- Holds a driven wheel's axle bearings and joins its gearbox to a robot's frame.
- Datum: outer face of an 8 mm frame plate, on the wheel's axis; outward is positive.
- Plate: 96.4 mm hole, four M8 threads on a 114 mm circle.
- Bearings: two, 20 x 47 x 14 mm, from -2 to 12 and from 28 to 42. Only their outer rings may touch the housing. A 47 x 7 mm shaft seal follows from 44.5.
- Gearbox: 94 mm flange at -8 with a 60 mm register 3 mm long, held by four M5 screws from behind on an 82 mm circle.
- The wheel's hub starts at 54.
- Worst load: 441 N upward at 72 mm, with 441 N sideways at the tyre's foot, 132.5 mm below the axis. Torque 45 Nm.
- Open to road spray.
- Two per robot, 100 a year.

All the interfaces but the screw holes are round and share one axis, so the housing is turned. At 100 a year, bar stock needs no casting pattern. Aluminium 6061 is light, and black anodising protects it from spray.

Both bearing seats are bored to 46.99 mm for a light press. A 41 mm shoulder, 16 mm long, stands between them and touches only the outer rings. The outer bore runs on to 52 mm to take the seal, 2 mm short of the hub.

A 96 mm spigot centres the housing in the plate and ends flush with the plate's back, where a 60.05 mm recess takes the gearbox register. The M5 threads run through spigot and flange. The flange is 134 x 10 mm, enough for the M8 heads.

At the flange the worst moment is 441 x (0.062 + 0.1325) = 86 Nm. In the 64 mm barrel that is only 5 MPa. Its 8.5 mm wall is there to keep the bearing seats round.

CAD program (CadQuery, mm):

```python
"""Axle housing."""

import cadquery as cq

PILOT_D = 96
TIE_PCD = 82
FLANGE_PCD = 114


def contour(profile):
    """Radius and height of each corner of a turned section, from (diameter, height) or (diameter, height, chamfer)."""
    points, out = [cq.Vector(p[0] / 2, p[1]) for p in profile], []
    for k, p in enumerate(profile):
        out += [points[k] + (points[(k + i) % len(points)] - points[k]).normalized() * p[2] for i in (-1, 1)] if len(p) > 2 else [points[k]]
    return [(p.x, p.y) for p in out]


AXLE_HOUSING = [(60.05, -8, 0.5), (PILOT_D, -8, 0.8), (PILOT_D, 0), (134, 0, 0.5), (134, 10, 1), (64, 10, 4), (64, 52, 1), (46.99, 52, 0.8), (46.99, 28), (41, 28), (41, 12), (46.99, 12), (46.99, -4.5, 0.5), (60.05, -4.5)]

housing = cq.Workplane("XZ").polyline(contour(AXLE_HOUSING)).close().revolve(360, (0, 0, 0), (0, 1, 0))

flange_holes = cq.Workplane("XY").polarArray(FLANGE_PCD / 2, 45, 360, 4).circle(9 / 2).extrude(10)
tie_holes = cq.Workplane("XY", origin=(0, 0, -8)).polarArray(TIE_PCD / 2, 45, 360, 4).circle(5 / 2).extrude(18)

result = housing.cut(flange_holes).cut(tie_holes)
```
